Inside each wheel of a wind-up model sits a one-way clutch, and I'd like you to design its driving member.

It sits on a shaft end made of two crossed strips, each 3 mm thick and 5.68 mm wide. Around it turns a ring with 12 inward teeth, tips at 11.2 mm radius and roots at 12.8 mm. Four loose pawls, 3 mm thick, go between. Each has a round head of 4 mm diameter and an arm about 2 mm thick whose tip lies 6.6 mm from the head's centre. To bite, a pawl points 50° off the radius; to let the ring overrun, it swings 28° further in. Flat plates on both sides keep the pawls from falling out.

If one wheel takes the whole drive, it sees 12 N mm. Wooden kit, hand-fitted without glue, 40,000 a year.

The pawls are 3 mm thick, so the carrier is a disc of the same 3 mm, laser-cut from birch plywood. Its diameter of 21.4 mm passes the ring's teeth with 0.5 mm to spare.

Four round sockets of 4.3 mm give the pawl heads 0.3 mm of play. Their centres lie at 7.2 mm radius. From there a pawl at 50° reaches about 12.4 mm, deep in a tooth gap. Swung in by 28°, its tip lies inside the 11.2 mm tooth tips and the ring runs free.

Each socket opens over 108° into a pocket for that swing. The other 252° of wall keeps the head in and takes the thrust, about 12 / (7.2 × sin 50°) = 2.2 N even on one pawl.

The centre is a cross of two 5.6 x 3 mm slots, tight on the strips, so the torque passes by shape. Between cross and socket 2.2 mm of wood remains.

The model, in CadQuery:

```python
"""Pawl carrier."""

from math import cos, radians, sin
import cadquery as cq

T = 3
PLAY = 0.3  # a waxed journal is so much smaller than its bore
SHAFT_END = 5.6
PAWLS = 4
PAWL_RADIUS = 7.2
PAWL_HEAD = 4
PAWL_TURN = 50
PAWL_SWING = 28
CLUTCH_TIP = 11.2


def polar(radius, angle, centre=(0, 0)):
    return centre[0] + radius * cos(radians(angle)), centre[1] + radius * sin(radians(angle))


cross_bore = cq.Workplane("XY").box(SHAFT_END, T, 2 * T).union(cq.Workplane("XY").box(T, SHAFT_END, 2 * T))

socket = (PAWL_RADIUS, 0)
swing_room = (
    cq.Workplane("XY")
    .polyline([
        socket,
        polar(6, PAWL_TURN - 38, socket),
        polar(12, 47),
        polar(8.2, 32),
        polar(2.2, PAWL_TURN + PAWL_SWING + 42, socket),
    ])
    .close()
    .extrude(T, both=True)
)
pocket = (
    cq.Workplane("XY")
    .moveTo(*socket)
    .circle((PAWL_HEAD + PLAY) / 2)
    .extrude(T, both=True)
    .union(swing_room)
)

carrier = cq.Workplane("XY").circle(CLUTCH_TIP - 0.5).extrude(T / 2, both=True).cut(cross_bore)
for i in range(PAWLS):
    carrier = carrier.cut(pocket.rotate((0, 0, 0), (0, 0, 1), i * 360 / PAWLS))

result = carrier
```
